This is the lower row of teeth for a toy dinosaur, age 3 and up, so nothing sharp and no tooth that can come off alone. Coordinates in mm from the jaw's pivot: x forward along the jaw's rim, z up from it.

The row drops into the jaw's open tub. Its inside half width is 25.5 at x = 8, 24.5 at 26, 22.5 at 45 and 20.5 at 65, rounding to a front wall at x = 83; the rear wall is at x = -6. Ledges lie 1.8 below the rim. Beside the pivot the jaw has ears, which start 25.5 from the middle. The tongue sits on top, and its 3.3 mm pegs pass down at x = 24 and 54 and are cemented in the jaw.

The teeth also stop the closing jaw: they must meet the upper row's third teeth from the back, whose blunt tips then stand at (59, ±20.3), 5.5 above the rim. The tips of its corner teeth stand at (70, ±17.6), 6.6 above the rim. A 20 N push up on the chin puts 14 N on each side at the third teeth. Yearly need: 60,000.

All twelve teeth grow from one 1.8 mm plate, so none can come off alone and one piece is handled instead of twelve. It is moulded in ABS, in a plain two-part mould, since every tooth narrows upward.

The plate fills the tub with 0.2 mm round it and lies flush with the rim. Two 3.6 mm holes let the tongue's pegs through, so the tongue clamps the row.

Each tooth is an oval, 3.8 mm thick, with a rounded flank and a flat, blunt top. The heights rise from 4.8 mm at the back to 10.8 mm in front. The fourth teeth from the back, centred at x = 62.5 and 17.8 mm from the middle, stand just inside the upper row's third teeth; their flanks, 0.1 mm apart in the position given, meet first and stop the jaw. The corner teeth, centred at x = 72.5 and 13.6 mm from the middle, are then still 0.6 mm clear of the upper ones.

CAD program (CadQuery, mm):

```python
"""Lower teeth."""

import math
from itertools import accumulate
import cadquery as cq

WALL = 2.0
SKIN_DRAFT = 2.5
BELOW = -1.0  # a half body starts this far behind its seam
JAW = [(-9, 27, 25, 0.7), (8, 27.5, 27, 0.66), (26, 26.5, 21, 0.62), (45, 24.5, 18, 0.6), (65, 22.5, 18, 0.58), (85, 21, 15, 0.56)]
JAW_ENDS = (7, 20)
FAR = 45
PEG_D = 3
LOWER_TEETH = [
    (23, 21.8, -4, 12, 5), (36.5, 20.6, -6, 12.5, 8), (50, 19.2, -6, 12.5, 9), (62.5, 17.8, -8, 11, 10),
    (72.5, 13.6, -35, 9.5, 11), (78.5, 4.8, -72, 8, 11),
]
TOOTH_THICK = 3.8
TONGUE_PEGS, GUM = (24, 54), 1.8
JAW_REAR = -8
JAW_REAR_DRAFT = 3
JAW_EAR_Y = (25.5, 27)


def tan(degrees):
    return math.tan(math.radians(degrees))


def xz(point, y=0.0):
    return cq.Vector(point[0], y, point[1])


def through(rows, steps):
    """A curve through rows of sizes, steps apart, that never overshoots them; it runs on straight past its ends."""
    rates = [[(v - u) / h for u, v in zip(a, b)] for a, b, h in zip(rows, rows[1:], steps)]
    slopes = [rates[0], *([2 * p * q / (p + q) if p * q > 0 else 0 for p, q in zip(a, b)] for a, b in zip(rates, rates[1:])), rates[-1]]
    places = [0, *accumulate(steps)]

    def at(s):
        if not 0 <= s <= places[-1]:
            k = 0 if s < 0 else -1
            return [v + p * (s - places[k]) for v, p in zip(rows[k], slopes[k])]
        k = min(sum(p <= s for p in places), len(steps)) - 1
        t, h = (s - places[k]) / steps[k], steps[k]
        return [
            (1 + 2 * t) * (1 - t) ** 2 * a + t * (1 - t) ** 2 * h * p + t * t * (3 - 2 * t) * b + t * t * (t - 1) * h * q
            for a, b, p, q in zip(rows[k], rows[k + 1], slopes[k], slopes[k + 1])
        ]

    return at


def section(poles):
    """A closed section: a smooth cubic curve of four spans, steered by seven poles, and a straight line back."""
    p0, p1, p2, p3, p4, p5, p6 = poles
    knots = [
        p0,
        p1 * (1 / 4) + p2 * (7 / 12) + p3 * (1 / 6),
        p2 * (1 / 6) + p3 * (2 / 3) + p4 * (1 / 6),
        p3 * (1 / 6) + p4 * (7 / 12) + p5 * (1 / 4),
        p6,
    ]
    curve = cq.Edge.makeSpline(knots, tangents=[(p1 - p0) * 3, (p6 - p5) * 3], parameters=[0, 1, 2, 3, 4], scale=False)
    return cq.Wire.assembleEdges([curve, cq.Edge.makeLine(p6, p0)])


def hull(rows, wall, ends, below=BELOW):
    """Half of a sculpted body, on the +y side, wall inside its skin. ends: the depth of each dome."""
    steps = [(math.dist(a[:2], b[:2]) + math.dist(a[2:4], b[2:4])) / 2 for a, b in zip(rows, rows[1:])]
    at, length = through(rows, steps), sum(steps)
    first, last = ends[0], length - ends[1]
    count = max(round((last - first) / 8), 6)
    places = [(first + (last - first) * k / count, 0) for k in range(count + 1)]
    for turn in (18, 35, 50, 63, 75, 85):
        sink = math.sin(math.radians(turn))
        places = [(first - (ends[0] - wall) * sink, turn)] + places + [(last + (ends[1] - wall) * sink, turn)]
    sections = []
    for s, turn in places:
        row, before, after = at(s), at(s - 3), at(s + 3)
        a, b, (half, full_a, full_b, widest) = xz(row[:2]), xz(row[2:4]), row[4:]
        way, middle, size = (b - a).normalized(), a + (b - a) * widest, math.cos(math.radians(turn))
        steep = [1 / way.cross((xz(after[i:]) - xz(before[i:])).normalized()).Length for i in (0, 2)]
        a, b = [middle + (p - middle) * size for p in (a + way * (wall * steep[0]), b - way * (wall * steep[1]))]
        half = (half - wall * math.hypot(1, (after[4] - before[4]) / 6)) * size
        lean = tan(SKIN_DRAFT) * min(1 / size, 4)

        def up(p, y):
            return p + cq.Vector(0, y, 0)

        def side(p, out, full):
            return [
                up(p - out * (below * lean), below),
                up(p - out * (full * half * lean), full * half),
                up(middle + (p - middle) * full, half),
            ]

        sections.append(section([*side(a, way * -1, full_a), up(middle, half), *side(b, way, full_b)[::-1]]))
    return cq.Workplane(obj=cq.Solid.makeLoft(sections))


def jaw_skin(wall=0.0):
    """The jaw's tub, in its own frame."""
    rows = [(x, half, x, -half, depth, full, full, 0.5) for x, half, depth, full in JAW]
    return hull(rows, wall, JAW_ENDS).rotate((0, 0, 0), (1, 0, 0), -90)


def teeth(row, root):
    """Both sides of a row of blunt teeth, which point up from z = root."""
    tooth = (
        cq.Workplane("XZ")
        .moveTo(1, 0)
        .bezier([(1, 0), (0.94, 0.5), (0.55, 0.98), (0.12, 1)])
        .lineTo(0, 1)
        .lineTo(0, 0)
        .close()
        .revolve(360, (0, 0, 0), (0, 1, 0))
        .val()
    )

    def sized(long, high):
        return tooth.transformGeometry(cq.Matrix([[long / 2, 0, 0, 0], [0, TOOTH_THICK / 2, 0, 0], [0, 0, high, 0]]))

    return [
        sized(long, high).moved(cq.Location(cq.Vector(x, side * y, root), cq.Vector(0, 0, 1), side * angle))
        for x, y, angle, long, high in row for side in (1, -1)
    ]


def jaw_tub(wall=0.0):
    rear = JAW_REAR + wall
    outline = [(rear - 5 * tan(JAW_REAR_DRAFT), 5), (rear + 40 * tan(JAW_REAR_DRAFT), -40), (100, -40), (100, 5)]
    return jaw_skin(wall).intersect(cq.Workplane("XZ").polyline(outline).close().extrude(FAR, both=True))


between_ears = JAW_EAR_Y[0] - 0.2
gum = jaw_tub(WALL + 0.2).intersect(
    cq.Workplane("XY").box(120, 2 * between_ears, GUM, centered=(False, True, False)).translate((-20, 0, -GUM))
)
for tooth in teeth(LOWER_TEETH, -0.2):
    gum = gum.union(tooth)
gum = gum.cut(
    cq.Workplane("XY").pushPoints([(x, 0) for x in TONGUE_PEGS]).circle(PEG_D / 2 + 0.3).extrude(-5)
)

result = gum
```
